It carries a robot's screen and emergency stop on two uprights. Datum: centreline, uprights' front face, middle of their M5 bolts (35 mm to each side, 10 mm up and down). There the column cover screws on, and a camera bracket 16 mm to each side, 12 mm down. The screen housing's back leans back 32 degrees, its centre 78 mm behind and 186 mm up. Along that slope from its centre come: housing screws 34 mm to each side, at -85 and +62; neck screws 34 mm to each side, at -130; rear-cover screws at -92 and -8; a 50 x 26 mm cable opening at -50; a moulding stub at +15. The top cover's bosses end 271 mm up: central, 144 and 190 mm behind; 52 mm to the robot's left, 154 and 190 mm behind. Between the left two hangs the stop switch (15 mm body), slapped with 250 N. A 30 mm camera hangs 52 mm right. The housing's 4.2 mm tapping screws and the 3.5 mm ones of neck and top cover go through the bracket into plastic; the screws of column cover, camera bracket and rear cover are M4 and end in it, as the M5 bolts do. 1,000 a year.

Three faces have to be joined: the upright fronts, the leaning screen and the level top cover. One strip of 5 mm S355, 90 mm wide, does it with two bends. Laser cutting puts the holes in the flat blank, and they are tapped where screws end in the bracket. Only the front one of the top cover's two central holes is drilled after bending: its edge is 5 mm from the upper bend, which would pull it oval.

The slap decides the steel. Beside the cable opening only 36 mm of width is left, or 36 x 5² / 6 = 150 mm³. 250 N acts 122 mm away, so 30,500 N mm gives 203 MPa. The switch stands off centre, which adds twist; I estimate 280 MPa in all, against a yield of 355. S235 would bend. This is to be tested.

The level end narrows to 48 mm, so that camera and switch hang free on either side. From it a fork of two 14 mm prongs reaches under the switch's two bosses, with 22 mm between them, through which the switch's body hangs. Each prong takes 125 N at 28 mm, about 60 MPa.

A 10 mm hole clears the stub. Zinc plating finishes it.

The part in FreeCAD (millimetres):

```python
"""Head bracket, in the robot's frame: x to its left, y to its rear, z up from the floor. The brief's datum lies at x 0, y -228, z 938."""

import math
import FreeCAD as App
import Part
from FreeCAD import Vector

HEAD_PLATE = 5
CLEAR = {2: 2.4, 3: 3.4, 4: 4.5, 5: 5.5, 6: 6.6, 8: 9}  # clearance holes by thread
HEAD_Y, HEAD_Z, HEAD_LEAN = -175, 1140, 32
HEAD_DEPTH = 30
HEAD_MOUNTS = ((-34, -85), (34, -85), (-34, 62), (34, 62))
HEAD_PORT_W, HEAD_PORT_H, HEAD_PORT_Y = 50, 26, -50
HEAD_SPRUE_Y, HEAD_SPRUE_ROOM = 15, 10  # the stub of the sprue on the head's back stands in a hole of the bracket
NECK_SCREWS = ((-34, -130), (34, -130))
CHIN_SCREW_X = 16
CHIN_SCREW_Z = 926
HOOD_SCREWS = ((0, -92), (0, -8))
STOP_X = 52
STOP_Y = -56
TOP_SCREW_Y = (-84, -38)
TOP_FLANGE_Z = 1209
STOP_BOSS_AT, FORK_W, FORK_ROOT = 18, 14, 3  # a boss ahead of the stop button and one behind it stand on a fork of the head bracket
UPRIGHT_X = 35
UPRIGHT_W = 20
UPRIGHT_D = 40
UPRIGHT_BACK = -188
BOLT_PITCH = 20
HEAD_BOLT_Z = 938
UPRIGHT_FRONT = UPRIGHT_BACK - UPRIGHT_D
STOP_SCREWS = [(STOP_X, STOP_Y - STOP_BOSS_AT), (STOP_X, STOP_Y + STOP_BOSS_AT)]
TOP_SCREWS = [(0, y) for y in TOP_SCREW_Y] + STOP_SCREWS
SIDES = (-1, 1)
HEAD = App.Placement(Vector(0, HEAD_Y, HEAD_Z), App.Rotation(Vector(1, 0, 0), 90 - HEAD_LEAN))


def corners(x, y, about=(0, 0)):
    return [(about[0] + i * x, about[1] + j * y) for i in SIDES for j in SIDES]


def pair(x, y):
    return [(s * x, y) for s in SIDES]


def across(y):
    """The upright plane at y, with x to the right as seen from the front, and z up; its normal points forward."""
    return App.Placement(Vector(0, y, 0), App.Rotation(Vector(1, 0, 0), 90))


def bent(points, thickness):
    """The section of a bent sheet, from the corners of its middle line."""
    radius, half = 1.5 * thickness, thickness / 2
    points = [Vector(0, y, z) for y, z in points]
    last = points[0] - Vector(1, 0, 0).cross(points[1] - points[0]).normalize() * half
    edges = []
    for path in (points, points[::-1]):  # up one side of the sheet and down the other
        ways = [(q - p).normalize() for p, q in zip(path, path[1:])]
        normals = [Vector(1, 0, 0).cross(way) for way in ways]
        start = path[0] + normals[0] * half
        edges.append(Part.LineSegment(last, start).toShape())
        last = start
        for i, corner in enumerate(path[1:-1]):
            setback = radius * math.tan(ways[i].getAngle(ways[i + 1]) / 2)
            turn = math.copysign(1, normals[i].dot(ways[i + 1]))
            centre = corner - ways[i] * setback + normals[i] * (turn * radius)
            first = corner - ways[i] * setback + normals[i] * half
            middle = centre + (corner - centre).normalize() * (radius - turn * half)
            end = corner + ways[i + 1] * setback + normals[i + 1] * half
            edges.append(Part.LineSegment(last, first).toShape())
            edges.append(Part.Arc(first, middle, end).toShape())
            last = end
        end = path[-1] + normals[-1] * half
        edges.append(Part.LineSegment(last, end).toShape())
        last = end
    return Part.Face(Part.Wire(edges))


def holes(*groups):
    """Drills through a plate below z 0, from (diameter, places) pairs; a tapped hole has its thread's major diameter."""
    return Part.makeCompound([
        Part.makeCylinder(d / 2, HEAD_PLATE + 2, Vector(x, y, -HEAD_PLATE - 1))
        for d, places in groups for x, y in places
    ])


def rounded_block(width, height, depth, radius, centre):
    """A block about centre, with its edges along z rounded."""
    block = Part.makeBox(width, height, depth, Vector(centre[0] - width / 2, centre[1] - height / 2, -depth / 2))
    return block.makeFillet(radius, [e for e in block.Edges if abs(e.Length - depth) < 1e-6])


def tine(x, y):
    """An arm of the fork, from the middle of the bracket to a round end about x, y."""
    r, z = FORK_W / 2, TOP_FLANGE_Z - HEAD_PLATE
    a, b, c, d = Vector(0, y - r, z), Vector(x, y - r, z), Vector(x, y + r, z), Vector(0, y + r, z)
    outline = Part.Wire([
        Part.LineSegment(a, b).toShape(),
        Part.Arc(b, Vector(x + r, y, z), c).toShape(),
        Part.LineSegment(c, d).toShape(),
        Part.LineSegment(d, a).toShape(),
    ])
    return Part.Face(outline).extrude(Vector(0, 0, HEAD_PLATE))


CHIN_SCREWS = pair(CHIN_SCREW_X, CHIN_SCREW_Z)


def make_head_bracket():
    """Rises from the uprights, leans back through the neck and behind the screen, and ends level under the top cover, where a fork bears the stop button."""
    lean, leg, shelf = math.radians(HEAD_LEAN), UPRIGHT_FRONT - HEAD_PLATE / 2, TOP_FLANGE_Z - HEAD_PLATE / 2
    behind = HEAD_DEPTH + HEAD_PLATE / 2
    knee = HEAD_Z + ((leg - HEAD_Y) * math.cos(lean) - behind) / math.sin(lean)
    brow = HEAD_Y + (behind + (shelf - HEAD_Z) * math.sin(lean)) / math.cos(lean)
    on_head = (HEAD * App.Placement(Vector(0, 0, -HEAD_DEPTH), App.Rotation())).toMatrix()

    half_width = UPRIGHT_X + UPRIGHT_W / 2
    section = bent([(leg, HEAD_BOLT_Z - 21), (leg, knee), (brow, shelf), (TOP_SCREW_Y[1] + FORK_W / 2, shelf)], HEAD_PLATE)
    bracket = section.translated(Vector(-half_width, 0, 0)).extrude(Vector(2 * half_width, 0, 0))

    # narrow between camera and stop button
    for s in SIDES:
        notch = rounded_block(60, 100, 200, 4, (s * 54, HEAD_MOUNTS[-1][1] + 12 + 50))
        bracket = bracket.cut(notch.transformed(on_head))

    # fork
    bracket = bracket.multiFuse([tine(x, y) for x, y in STOP_SCREWS]).removeSplitter()
    neck_side = 54 - 60 / 2
    roots = [
        e for e in bracket.Edges
        if isinstance(e.Curve, Part.Line)
        and abs(e.Curve.Direction.z) > 0.999
        and abs(e.CenterOfMass.x - neck_side) < 1e-3
        and brow < e.CenterOfMass.y < TOP_SCREW_Y[1]
    ]
    bracket = bracket.makeFillet(FORK_ROOT, roots)

    head_holes = holes((CLEAR[4], HEAD_MOUNTS), (3.9, NECK_SCREWS), (4, HOOD_SCREWS), (HEAD_SPRUE_ROOM, [(0, HEAD_SPRUE_Y)]))
    bracket = bracket.cut(head_holes.transformed(on_head))
    port = rounded_block(HEAD_PORT_W + 4, HEAD_PORT_H + 4, 4 * HEAD_PLATE, 8, (0, HEAD_PORT_Y))
    bracket = bracket.cut(port.transformed(on_head))

    leg_holes = holes((5, corners(UPRIGHT_X, BOLT_PITCH / 2, (0, HEAD_BOLT_Z))), (4, [(0, HEAD_BOLT_Z), *CHIN_SCREWS]))
    bracket = bracket.cut(leg_holes.transformed(across(UPRIGHT_FRONT - HEAD_PLATE).toMatrix()))
    bracket = bracket.cut(holes((3.9, TOP_SCREWS)).translated(Vector(0, 0, TOP_FLANGE_Z)))
    return bracket


result = make_head_bracket()
Part.show(result)
```
